A stacker's mast cable has to stay taut while the lifting chains beside it stretch and wear, so its fixed end is carried by this small sliding piece, 200 a year. It moves up and down a wall on two shoulder screws, 8 mm in diameter and 5.2 mm long under their heads, one 50 mm above the other; from its normal place it must go 35 mm up and 15 mm down. With the lower screw as datum, the cable's clip is held by an M5 screw 55 mm below it, and the cable runs 18 mm to the left of the screws' line; the clip reaches 8 mm beyond the cable's centre. A spring pulls the piece down with 17 to 29 N, from an M5 post that stands 79 mm above the datum. Indoors, dry.

Forces up to 29 N need little material, so sliding length and fit decide the shape. I cut it from 5 mm S235. Under 5.2 mm shoulders it is held flat with 0.2 mm of play, and M5 threads fit straight into it. Hot-rolled sheet may come more than 0.2 mm over size, which would clamp the slide, so the sheet must measure 5.1 mm at most before plating. Zinc plating protects the sliding faces.

One slot takes both screws. It is 8.3 mm wide and 108 mm long: the screws' 50 mm spacing, 50 mm of travel and one 8 mm diameter. Its ends are the stops, so no other part limits the travel.

The cable pulls 18 mm off the screws' line, which twists the slide with about 0.5 N·m. Two screws 50 mm apart hold that with some 10 N each, so it should not jam. The plate is 40 × 156 mm, and reaches 26 mm to the left to back the whole clip.

The part in FreeCAD (millimetres):

```python
"""Tensioner slide. Carries the mast cable's clip on two shoulder screws; a spring draws it down.
Heights count from the floor: the lower screw, the datum, is at x = 0, z = 915. Left is -x, as seen from the wall."""

import FreeCAD as App
import Part
from FreeCAD import Vector

NY = Vector(0, -1, 0)
CLIP_Z = 860
CLIP_EAR = 18
SLIDE_T = 5
SLIDE_TRAVEL = [-15, 35]
SLIDE_SCREW_D, SLIDE_SCREW_Z = 8, (CLIP_Z + 55, CLIP_Z + 105)
SLIDE_POST_Z = CLIP_Z + 134


def tapped(m, at, along, length):
    """A tapped hole right through that length, cut at the thread's outer diameter."""
    return Part.makeCylinder(m / 2, length + 2, at - along, along)


def oblong(x0, x1, z0, z1, r, t):
    """A block with rounded corners, t thick about the XZ plane."""
    block = Part.makeBox(x1 - x0, t, z1 - z0, Vector(x0, -t / 2, z0))
    corners = [e for e in block.Edges if e.BoundBox.YLength > t / 2]
    return block.makeFillet(r, corners)


SLIDE_HOLES = [tapped(5, Vector(0, SLIDE_T / 2, z), NY, SLIDE_T) for z in (CLIP_Z, SLIDE_POST_Z)]

r = SLIDE_SCREW_D / 2
slot = oblong(-r - 0.15, r + 0.15, SLIDE_SCREW_Z[0] - SLIDE_TRAVEL[1] - r, SLIDE_SCREW_Z[1] - SLIDE_TRAVEL[0] + r, r - 1, SLIDE_T + 2)

plate = oblong(-CLIP_EAR - 8, 14, CLIP_Z - 12, SLIDE_POST_Z + 10, 4, SLIDE_T)

result = plate.cut([slot, *SLIDE_HOLES])
Part.show(result)
```
